Each of a quadcopter's four arms carries a motor that pulls up with 15 N, and one shape must serve both left and right; 1,000 are needed a year. Measured from the craft's centre, forward and sideways, two plates clamp it with M3 screws at (15.25, 15.25) and (23.75, 23.75), the motor axis is at (72.5, 87), and a central key meets its root 8 mm out along the 45 degree diagonal with a pointed tongue 5.9 mm wide that reaches 10 mm. The motor has a 24 mm foot with four M3 threads on a 16 mm circle, at 45 degrees to the line from the outer screw, a 5.6 mm washer and screw head under its middle, and a 27.6 mm spinning bell; crashes are routine, and the arm must come out with the inner screw only slackened.

The arm is a flat beam with holes, routed from 6 mm phenolic laminate. A flat shape with straight-through holes can be turned over, so one piece serves both sides.

The beam is 10 mm wide and grows to 12 mm at the root. The worst section is at the outer screw, where 8.8 mm of width remains: 15 N x 80 mm / 53 mm³ = 23 MPa, against roughly 100 MPa for the laminate. A hard crash will still break it, so it has to be quick to change. The inner screw therefore sits in a 3.2 mm slot open to the root, and the arm slides out along the diagonal. A notch in the root takes the key's tongue.

At the tip two prongs reach more than 3 mm beyond the bell, so a wall ahead meets them before the bell. The gap between them stays open, though: a branch thinner than about 15 mm that comes in along the arm can still strike the bell. A 6.5 mm hole clears the washer and screw head under the shaft.

The model, in CadQuery:

```python
"""Arm. The front left arm. Turned over, it serves the other hand. Its slotted root slides off the slackened inner screw, so the circuit boards on that screw stay in place."""

import math
import cadquery as cq

MOTOR_X, MOTOR_Y = 72.5, 87
ARM_T = 6
M3_CLEAR = 3.2
STACK = 30.5
ARM_BOLTS = 47.5
ARM_ANGLE = math.degrees(math.atan2(MOTOR_Y - ARM_BOLTS / 2, MOTOR_X - ARM_BOLTS / 2))
ARM_W, ROOT_W, KEY_HALF = 10, 12, 8
MOTOR_BOLT_R, SHAFT_RELIEF = 8, 6.5  # 16 x 16 motor foot: four M3 on a 16 mm circle
ARM_TIP = [(10.4, 0, 1.5), (17.2, 6.4, 1), (17.7, 12.2, 1), (12.1, 14.7, 1), (6, 11.6, 4), (-4.6, 14.5, 12.5), (-12.5, ARM_W / 2, 6), (-66, ARM_W / 2, 20)]
ARM_ROOT = [(35, ROOT_W / 2, 12), (KEY_HALF + 0.1, ROOT_W / 2, 1.2), (KEY_HALF + 0.1, 3, 1.2), (11, 0, 2)]


def outline(corners):
    """A closed wire from corners (x, y, radius), each rounded by a tangent arc."""
    points, turns = [cq.Vector(x, y) for x, y, _ in corners], []
    for k, (here, (_, _, radius)) in enumerate(zip(points, corners)):
        back, on = (points[k - 1] - here).normalized(), (points[(k + 1) % len(points)] - here).normalized()
        half = back.getAngle(on) / 2
        if abs(half - math.pi / 2) > 1e-6:
            reach = radius / math.tan(half)
            middle = here + (back + on).normalized() * (radius * (1 / math.sin(half) - 1))
            turns.append((here + back * reach, middle, here + on * reach))
    start = turns[-1][2]
    wire = cq.Workplane("XY").moveTo(start.x, start.y)
    for a, b, c in turns:
        wire = wire.lineTo(a.x, a.y).threePointArc((b.x, b.y), (c.x, c.y))
    return wire.close()


def flipped(corners):
    return [(x, -y, r) for x, y, r in reversed(corners)]


def whole(half):
    """A symmetric outline from its left half."""
    return half + flipped([c for c in half if c[1]])


def turned(corners, angle, about=(0, 0)):
    c, s = math.cos(math.radians(angle)), math.sin(math.radians(angle))
    return [(about[0] + x * c - y * s, about[1] + x * s + y * c, *rest) for x, y, *rest in corners]


def square(side):
    return [(sx * side / 2, sy * side / 2) for sx, sy in ((-1, -1), (1, -1), (1, 1), (-1, 1))]


MOTOR_BOLTS = square(MOTOR_BOLT_R * math.sqrt(2))

tip, root = turned(flipped(ARM_TIP[1:]) + ARM_TIP, ARM_ANGLE, (MOTOR_X, MOTOR_Y)), turned(whole(ARM_ROOT), 45)
arm = (
    outline(tip + root)
    .extrude(ARM_T)
    .pushPoints([(0, 0)])
    .slot2D(STACK * math.sqrt(2) + M3_CLEAR, M3_CLEAR, 45)
    .cutBlind(ARM_T)
    .pushPoints([(ARM_BOLTS / 2, ARM_BOLTS / 2), *turned(MOTOR_BOLTS, ARM_ANGLE, (MOTOR_X, MOTOR_Y))])
    .circle(M3_CLEAR / 2)
    .cutBlind(ARM_T)
    .pushPoints([(MOTOR_X, MOTOR_Y)])
    .circle(SHAFT_RELIEF / 2)
    .cutBlind(ARM_T)
)

result = arm
```
